In an orbital shaker, three small cranks guide a carrier round a 4 mm circle and stop it from spinning. They follow a driven crank with a 2 mm throw.

Requirements for each:
- Join two 625 ball bearings (5 mm bore, 16 mm outside, 5 mm wide) with parallel axes 2 mm apart.
- The lower bearing's top face is the datum; the upper bearing's bottom face is 8 mm above it.
- Only the inner rings, 8.5 mm across, may be touched. They must not creep on the crank.
- Keep the throw true: the upper bearing sits in rubber that takes up about 0.08 mm in all.
- Carry 5 N sideways and 12 N along the axis at 1,200 rpm, for 10,000 h.
- Stay within 11 mm of the lower axis.
- 9,000 are needed a year.

Accuracy matters here, not strength. With 5 N acting 10.5 mm above the lower pin's root and 12 N acting 2 mm off its axis, the bending stress in a 5 mm pin is about 6 MPa. The bearings' bore therefore sets the pin size.

The crank is turned from free-cutting steel and blackened. A web of 10 mm diameter joins two pins, each 5 mm long and set 1 mm to opposite sides of the web's axis. Both ends are thus the same shape, and one turning program makes both, in soft jaws bored 1 mm off centre. For the second end, the jaws also need a pocket for the first pin, 2 mm off centre, as the round web alone would not set the pins opposite each other. Some play in it does no harm: an error of 5° shortens the throw by only 0.002 mm.

The pins are 5.002 mm with a js6 tolerance, for a light press in the inner rings. Their position is held to 0.04 mm, within what the rubber can absorb.

A collar 7 mm across and 1 mm high at each pin touches only the inner ring and keeps the web off the seals. The pin ends have 0.4 mm chamfers to start the press.

CAD program (build123d, mm):

```python
"""Idler crank.

The origin is the middle of the web, midway between the two axes and 4 mm above
the lower bearing's top face. The lower pin is at y = -1, the upper at y = +1.
"""

from build123d import *

UP = (Align.CENTER, Align.CENTER, Align.MIN)
THROW = 2
BALLAST_Z = 14
BALLAST_T = 8
MOTOR_Z = BALLAST_Z + BALLAST_T
SMALL = (5, 16, 5)
IDLER_PIN = SMALL[0] + 0.002
CARRIER_Z = 52
PILLAR_H = 22
WEB_D, WEB_H, WEB_COLLAR_D, WEB_COLLAR_H = 10, CARRIER_Z - MOTOR_Z - PILLAR_H, 7, 1
EDGE = 0.4

with BuildPart() as crank:
    Cylinder(WEB_D / 2, WEB_H - 2 * WEB_COLLAR_H)
    with Locations(Pos(0, THROW / 2), Rot(X=180) * Pos(0, THROW / 2)):
        Cylinder(WEB_COLLAR_D / 2, WEB_H / 2, align=UP)
        Cylinder(IDLER_PIN / 2, WEB_H / 2 + SMALL[2], align=UP)
    chamfer(crank.edges().group_by(Axis.Z)[0] + crank.edges().group_by(Axis.Z)[-1], EDGE)

result = crank.part
```
